Coil former for a 150 VA transformer, 30,000 a year. It insulates the coil from the core and carries two terminal blocks.

Datum: the core leg's axis, at the window's floor. The leg is 39 mm (x) by 31.75 mm (y) and the window 47.6 mm high. Lined outer legs stand at y = ±31.5. The coil needs 42 mm of height.

The blocks rest at z = 45.9, their screw rows at x = ±40.3. Each has 4.1 mm sockets, at least 7.8 mm deep, at x = 41.7 (y = 0, ±15) and 27.7 (y = ±26.9), narrowing to 3.4 mm (as welded) for a shear joint, which needs 0.2 mm of interference a side as moulded; the sockets, moulded narrower, give half of it.

Sleeved leads, up to 2.2 mm thick, leave outward at z = 44.75. At -x they rise at x = -32.1 (y = ±7.5) and -37.7 (y = ±22.5). At +x they run from (22.5, 11.9) and (28.5, -14.7) to y = ±22.5 at the edge.

An outer screw sees 50 N up or 100 N down. The coil backs the down load. Class 105 °C, 1,500 V to core.

One moulding in PA6-GF30 V0 gives stiffness, insulation and flame resistance. Cavity and core meet in the middle of the bore, and two slides form the winding channel. The bore therefore has 0.5 mm of play at mid-height and 0.9 mm at its ends. The tube wall is about 1.15 mm at its thinnest.

At 47.3 mm high it clears the window by 0.3 mm. The flanges are 62.4 mm wide, 0.3 mm clear of each lining. The lower one only holds turns and is 1.2 mm thick at its edge. The upper one carries the blocks: it is 2 mm thick, 91.8 mm long and thickened by 1.4 mm round the tube, where the pull bends it most.

Ten pegs, 3.5 mm thick as welded and 7.4 mm high, enter the sockets for ultrasonic welding. The mould makes them 3.7 mm thick, 0.1 mm more a side, and the sockets are moulded narrower by as much, for the 0.2 mm of interference a side: with both moulded at their welded sizes they would only touch, with nothing to melt. Six slots, 2.6 mm wide and open at the edge, let each sleeved lead be laid in from below.

The part in CadQuery (millimetres):

```python
"""Bobbin. As welded, so melt is 0; the mould's pegs are thicker by a melt of 0.1 mm a side and the sockets narrower by as much, to overlap by 0.2 mm a side before welding."""

import cadquery as cq
from math import atan2, cos, degrees, radians, sin, sqrt, tan

CORE_W = 95.25
STACK = 39
TONGUE = CORE_W / 3
LEG = CORE_W / 6
BASE_T = 1.5
BOBBIN_H, BOBBIN_DRAFT = 47.3, 0.5
BORE_PLAY, BORE_R = 0.5, 0.4
TUBE = (21.1, 17.5, 1.7)  # half length, half width, corner radius
FLANGE_W = 62.4
FOOT_L, FOOT_T, FOOT_R = 86.5, 1.2, 14
SHELF_L, SHELF_T, SHELF_R, SHELF_TOP = 91.8, 2, 2, 45.9
PLINTH_L, PLINTH_W = 46.6, 45  # the shelf's thick root round the tube
LEAD_SLOT_W = 2.6
PRIMARY_WIRE = 0.72
SECONDARY_WIRE = 1.54
PRIMARY = (30.5, 24.7, 10)
BARRIER_T = 0.4
BARRIER = tuple(size + BARRIER_T for size in PRIMARY)
SECONDARY = (40, 30.3, 19.3)
COIL_Z = 1.5
LEAD_STANDOFF, LEAD_SUNK = 1.2, 1.15  # from a winding's face and from the shelf's top
PRIMARY_FAN, PRIMARY_RISERS = 25, {"H1": 22.5, "H2": 28.5}  # the slots' angle, and the x of start and finish
ROW_X, POLE_PITCH = 40.3, 15
POLE_YS = [(i - 1.5) * POLE_PITCH for i in range(4)]
LEAD_YS = dict(zip(("X4", "X2", "X3", "X1"), POLE_YS), H2=POLE_YS[0], H1=POLE_YS[-1])
DECK_H = 9
EDGE_R = 0.5
PEGS = [(1.4, -POLE_PITCH), (1.4, 0), (1.4, POLE_PITCH), (-12.6, -26.9), (-12.6, 26.9)]
PEG_D = 3.5
PEG_H = 7.4
PEG_LEAD = 0.4
INSERT_PROUD = 0.15
PLATE_T = 0.8
PLATE_FLAT = 4.2
PLATE_BEND_R = 1
TAB_ANGLE = 80
HOOK_R, HOOK_X = 0.6, 5.95  # inside radius of the lead's stripped end, and its centre along the tab
BOBBIN_Z = BASE_T + LEG
BLOCK_Z = BOBBIN_Z + SHELF_TOP
PLATE_Z = BLOCK_Z + DECK_H + INSERT_PROUD
SLOT_Z = SHELF_TOP - LEAD_SUNK - COIL_Z
TAB_ROOT = (PLATE_FLAT + PLATE_BEND_R * sin(radians(TAB_ANGLE)), 0, PLATE_BEND_R * (cos(radians(TAB_ANGLE)) - 1))
TAB = cq.Location(TAB_ROOT, (0, 1, 0), TAB_ANGLE)  # x runs down the tab's inner face


def wire_of(lead):
    return PRIMARY_WIRE if lead in PRIMARY_RISERS else SECONDARY_WIRE


def tab_of(lead):
    return cq.Location((ROW_X, LEAD_YS[lead], PLATE_Z - BOBBIN_Z - COIL_Z)) * TAB


def lead_end(lead):
    """The knee at which a lead leaves its slot in the shelf, in plan."""
    x, y, z = (tab_of(lead) * cq.Location((HOOK_X, 0, PLATE_T / 2))).toTuple()[0]
    radius = HOOK_R + wire_of(lead) / 2
    hook_x = x - radius * sin(radians(TAB_ANGLE))
    hook_z = z + radius * cos(radians(TAB_ANGLE))
    return cq.Vector(hook_x - (hook_z - SLOT_Z) / tan(radians(TAB_ANGLE)), y, 0)


def lead_route(lead):
    """A lead's riser and knee, the ends of its run along the slot, in plan."""
    knee = lead_end(lead)
    side = 1 if knee.y > 0 else -1
    if lead in PRIMARY_RISERS:
        x = PRIMARY_RISERS[lead]
        riser = cq.Vector(x, knee.y - side * (knee.x - x) * tan(radians(PRIMARY_FAN)), 0)
    elif lead in ("X2", "X3"):
        riser = cq.Vector(BARRIER[0] + LEAD_STANDOFF, knee.y, 0)
    else:  # the finishes rise outside the turns
        half_l, half_w, radius = SECONDARY
        rise_y = knee.y - side * (half_w - radius)
        riser = cq.Vector(half_l - radius + sqrt((radius + LEAD_STANDOFF) ** 2 - rise_y**2), knee.y, 0)
    return riser, knee


def rounded_rect(length, width, radius):
    return cq.Sketch().rect(length, width).vertices().fillet(radius)


def tube():
    """The bobbin's tube, drafted both ways from the split of the slides at y = 0."""
    half_l, half_w, radius = TUBE
    ridge = half_l + half_w * tan(radians(BOBBIN_DRAFT))
    return (
        cq.Workplane("XY")
        .polyline([(ridge, 0), (half_l, half_w), (-half_l, half_w), (-ridge, 0), (-half_l, -half_w), (half_l, -half_w)])
        .close()
        .extrude(BOBBIN_H)
        .edges("|Z and (>Y or <Y)")
        .fillet(radius)
    )


def winding_room(reach):
    """The drafted channel between the bobbin's flanges, out to reach."""
    slope = tan(radians(BOBBIN_DRAFT))
    rises = [(y, (FLANGE_W / 2 - abs(y)) * slope) for y in (-reach, 0, reach)]
    points = [(y, FOOT_T + rise) for y, rise in rises] + [(-y, SHELF_TOP - SHELF_T - rise) for y, rise in rises]
    return (
        cq.Workplane("YZ", origin=(-reach, 0, 0))
        .polyline(points)
        .close()
        .extrude(2 * reach)
        .cut(tube())
        .edges("not |Z")
        .edges(cq.selectors.BoxSelector((-TONGUE, -TONGUE, -1), (TONGUE, TONGUE, BOBBIN_H)))
        .fillet(EDGE_R)
    )


def pin(root, height, lead_in):
    """A drafted peg, rounded at the root."""
    tip = root - (height - lead_in - EDGE_R) * tan(radians(BOBBIN_DRAFT))
    mid = EDGE_R * (1 - sqrt(0.5))
    return (
        cq.Workplane("XZ")
        .moveTo(root, EDGE_R)
        .lineTo(tip, height - lead_in)
        .lineTo(tip - lead_in, height)
        .lineTo(0, height)
        .lineTo(0, 0)
        .lineTo(root + EDGE_R, 0)
        .threePointArc((root + mid, mid), (root, EDGE_R))
        .close()
        .revolve(360, (0, 0, 0), (0, 1, 0))
    )


melt = 0

foot = cq.Workplane("XY").rect(FOOT_L, FLANGE_W).extrude(SHELF_TOP / 2).edges("|Z").fillet(FOOT_R)
shelf = (
    cq.Workplane("XY", origin=(0, 0, SHELF_TOP / 2))
    .rect(SHELF_L, FLANGE_W)
    .extrude(SHELF_TOP / 2)
    .edges("|Z")
    .fillet(SHELF_R)
)
plinth = (
    cq.Workplane("XY", origin=(0, 0, SHELF_TOP))
    .placeSketch(rounded_rect(PLINTH_L, PLINTH_W, SHELF_R))
    .extrude(BOBBIN_H - SHELF_TOP, taper=BOBBIN_DRAFT)
)
bobbin = foot.union(shelf).union(plinth)

for lead in LEAD_YS:  # a slot for each lead
    riser, knee = (point * (1 if lead in PRIMARY_RISERS else -1) for point in lead_route(lead))
    run = riser - knee
    slot = (
        cq.Workplane("XY", origin=(knee.x, knee.y, BOBBIN_H))
        .slot2D(2 * run.Length + LEAD_SLOT_W, LEAD_SLOT_W, degrees(atan2(run.y, run.x)))
        .extrude(-BOBBIN_H / 2)
    )
    bobbin = bobbin.cut(slot)

bobbin = bobbin.cut(winding_room(SHELF_L))

half_bore = (
    cq.Workplane("XY", origin=(0, 0, BOBBIN_H / 2))
    .placeSketch(rounded_rect(STACK + BORE_PLAY, TONGUE + BORE_PLAY, BORE_R))
    .extrude(BOBBIN_H / 2, taper=-BOBBIN_DRAFT)
)
bobbin = bobbin.cut(half_bore).cut(half_bore.mirror("XY", (0, 0, BOBBIN_H / 2)))

peg = pin(PEG_D / 2 + melt, PEG_H, PEG_LEAD)
for side in (1, -1):
    for x, y in PEGS:
        bobbin = bobbin.union(peg.translate((side * (ROW_X + x), y, SHELF_TOP)))

result = bobbin
```
